Two uprights, one at each end of a coffee grinder's case, carry its top board 131 mm above the bottom board and flank the drawers; 3,000 are needed a year. Measured from the grinding axis (x forward), this one has its drawer face at y = −57 and follows the boards' moulding line: arcs of R200.5 about (140, 0), R65.5 about (21.9, −65.5), R30.5 about (37.8, −96.6) and, hollow, R476 about (535, 0). A 9 mm curved back wall lies flush inside the first arc and ends 29° round from the x axis. A 7 mm shelf meets the drawer face at mid-height and needs support along its edge. Both boards have 8 mm holes, 10 mm deep, at (10, −110) and (42, −80), for 30 mm dowels. A hand presses down with 200 N at (20, −100), and kitchen humidity varies.

Wood hardly moves along its grain, so I use oak with the grain upright: the 131 mm height, and with it the drawer openings, stays constant. The block is routed and varnished.

The shelf sits in a groove 6 mm deep and 7.1 mm high. The groove is at mid-height and both ends have the same dowel holes, so one block turned upside down serves the other end of the case. The holes are 22 mm deep. The dowel enters 20 mm, which leaves 2 mm for glue.

A 9 mm rebate takes the back wall flush with the outside. Where the wall ends, a 20 mm cutter runs out past its inner face, which leaves a flat end for the wall to butt against.

The 200 N passes straight down through solid wood. The weak point is the glued joint to the boards: over its 74 mm along their grain the block swells and they hardly do, so the seasons will stress it.

The model, in FreeCAD:

```python
"""End block."""

import math
import FreeCAD as App
import Part
from FreeCAD import Vector

BACK_X = -75
KIDNEY = [(215, 29), (80, 88), (45, 74)]
CASE_H = 131
LEDGE = 1.5
OVOLO = 10
BEAD = 3
OVERHANG = LEDGE + OVOLO + BEAD
WALL_T, RELIEF = 9, 20  # the back wall, of oak-faced plywood, and the cutter's run-out behind its ends
BAY_W, SHELF_T, HOUSING = 114, 7, 6  # drawer bay
DOWELS, DOWEL_D, DOWEL_L, DOWEL_IN_BOARD = [(10, -110), (42, -80)], 8, 30, 10
Z = Vector(0, 0, 1)


def kidney(inset):
    """Half of the base's plan, so far inside the boards' edge."""
    first = last = Vector(BACK_X + inset, 0, 0)
    start = 180
    edges = []

    def arc(begin, radius, start, angle):
        a, mid, end = (math.radians(start + angle * t) for t in (0, 0.5, 1))
        centre = begin - Vector(math.cos(a), math.sin(a), 0) * radius
        middle = centre + Vector(math.cos(mid), math.sin(mid), 0) * radius
        finish = centre + Vector(math.cos(end), math.sin(end), 0) * radius
        edges.append(Part.Arc(begin, middle, finish).toShape())
        return finish

    for radius, angle in KIDNEY:
        last = arc(last, radius - inset, start, angle)
        start += angle
    hollow = sum(angle for _, angle in KIDNEY) - 180
    last = arc(last, last.y / math.sin(math.radians(hollow)), start, -hollow)
    edges.append(Part.makeLine(last, first))
    return Part.Face(Part.Wire(edges))


WALL_R, WALL_ANGLE = KIDNEY[0][0] - OVERHANG, KIDNEY[0][1]
WALL_CENTRE = BACK_X + KIDNEY[0][0]


def make_back_wall():
    wall = Part.makeCylinder(WALL_R, CASE_H, Vector(0, 0, 0), Z, 2 * WALL_ANGLE)
    wall = wall.cut(Part.makeCylinder(WALL_R - WALL_T, CASE_H))
    wall.rotate(Vector(0, 0, 0), Z, 180 - WALL_ANGLE)
    wall.translate(Vector(WALL_CENTRE, 0, 0))
    return wall


def make_relief():
    x_in = WALL_T - WALL_R
    x_out = x_in - RELIEF
    r = RELIEF / 2
    slot = Part.Wire([
        Part.makeLine(Vector(x_out, 0, 0), Vector(x_in, 0, 0)),
        Part.Arc(Vector(x_in, 0, 0), Vector(x_in + r, r, 0), Vector(x_in, RELIEF, 0)).toShape(),
        Part.makeLine(Vector(x_in, RELIEF, 0), Vector(x_out, RELIEF, 0)),
        Part.Arc(Vector(x_out, RELIEF, 0), Vector(x_out - r, r, 0), Vector(x_out, 0, 0)).toShape(),
    ])
    relief = Part.Face(slot).extrude(Vector(0, 0, CASE_H))
    relief.rotate(Vector(0, 0, 0), Z, WALL_ANGLE)
    relief.translate(Vector(WALL_CENTRE, 0, 0))
    return relief


bay = Part.makeBox(200, BAY_W, CASE_H, Vector(-100, -BAY_W / 2, 0))
housing_h = SHELF_T + 0.1
housing = Part.makeBox(
    200, 2 * HOUSING, housing_h, Vector(-100, -BAY_W / 2 - HOUSING, (CASE_H - housing_h) / 2)
)
dowel_depth = DOWEL_L - DOWEL_IN_BOARD + 2

block = kidney(OVERHANG).extrude(Vector(0, 0, CASE_H))
block = block.cut(bay)
block = block.cut(make_back_wall())  # the rebate that the wall is glued in
block = block.cut(make_relief())
block = block.cut(housing)
for x, y in DOWELS:
    for z in (0, CASE_H - dowel_depth):
        block = block.cut(Part.makeCylinder(DOWEL_D / 2, dowel_depth, Vector(x, y, z)))

result = block.removeSplitter()
Part.show(result)
```
